To change the height of an overhead support, a therapist pulls two spring-loaded locking sleeves, one in each hand. This part is the handle on each sleeve. Distances are from the sleeve's outer end, outward positive.

- Sleeve: steel, 16 mm in diameter.
- It slides on a fixed stud whose head, 16 mm across, lies from +6 to +13 mm. The sleeve moves out 6 mm, until it meets the head.
- A cover panel with an 18 mm slot lies at about -31 mm on the sleeve's axis. It slopes across the slot: on its high side it reaches about -24 mm at 12 mm from the axis, and -22 mm at 20 mm. The handle travels up and down along it and must not touch it.
- The spring pulls back with 12 to 17 N; allow for a rough tug of 200 N.
- Fitted last, from outside. The stud's head must stay reachable with a hexagon key.
- Wiped with disinfectant. 300 a year.

Fingers need something to hook behind, so the knob has a 24 mm neck and a 40 mm rim. The neck starts 18 mm behind the sleeve's end, which leaves about 13 mm to the panel on the axis, and 6 mm at the neck's edge on the panel's high side. With the neck's own 20 mm, that gives 33 mm of room for fingers on the axis. Under the rim's edge on the high side it is 24 mm, still enough for a finger some 20 mm thick.

The inner 18 mm is bored to 16.1 mm and bonded to the sleeve. A 200 N tug over π x 16 x 18 = 905 mm² is 0.22 MPa, little for a structural adhesive, and no set screw can work loose.

Beyond the sleeve the bore opens to 18 mm for 15 mm. The stud's head sits inside, 2 mm below the rim, where it cannot scratch a hand but a key still reaches it. I turn the knob from 6061 bar, tumble it and anodise it, which stands up to wiping.

The model, in CadQuery:

```python
"""Arm knob. Its origin is in the neck's inner end, 18 mm behind the sleeve's outer end, and z points outward."""

import cadquery as cq

LEAD_IN = 0.5

LOCK_D = 16
KNOB, KNOB_LAP = [(24, 0, 20), (40, 20, 33)], 18

KNOB_BORE, KNOB_RECESS = LOCK_D + 0.1, LOCK_D + 2

(neck_d, bottom, shoulder), (head_d, _, top) = KNOB
neck_r, head_r = neck_d / 2, head_d / 2
bore_r, recess_r = KNOB_BORE / 2, KNOB_RECESS / 2
c = LEAD_IN

# The outline of (radius, z), with a lead-in on every outer corner, on the bore and on the recess
profile = [
    (bore_r, bottom + c),
    (bore_r + c, bottom),
    (neck_r - c, bottom),
    (neck_r, bottom + c),
    (neck_r, shoulder),
    (head_r - c, shoulder),
    (head_r, shoulder + c),
    (head_r, top - c),
    (head_r - c, top),
    (recess_r + c, top),
    (recess_r, top - c),
    (recess_r, KNOB_LAP),
    (bore_r, KNOB_LAP),
]

result = cq.Workplane("XZ").polyline(profile).close().revolve(360, (0, 0, 0), (0, 1, 0))
```
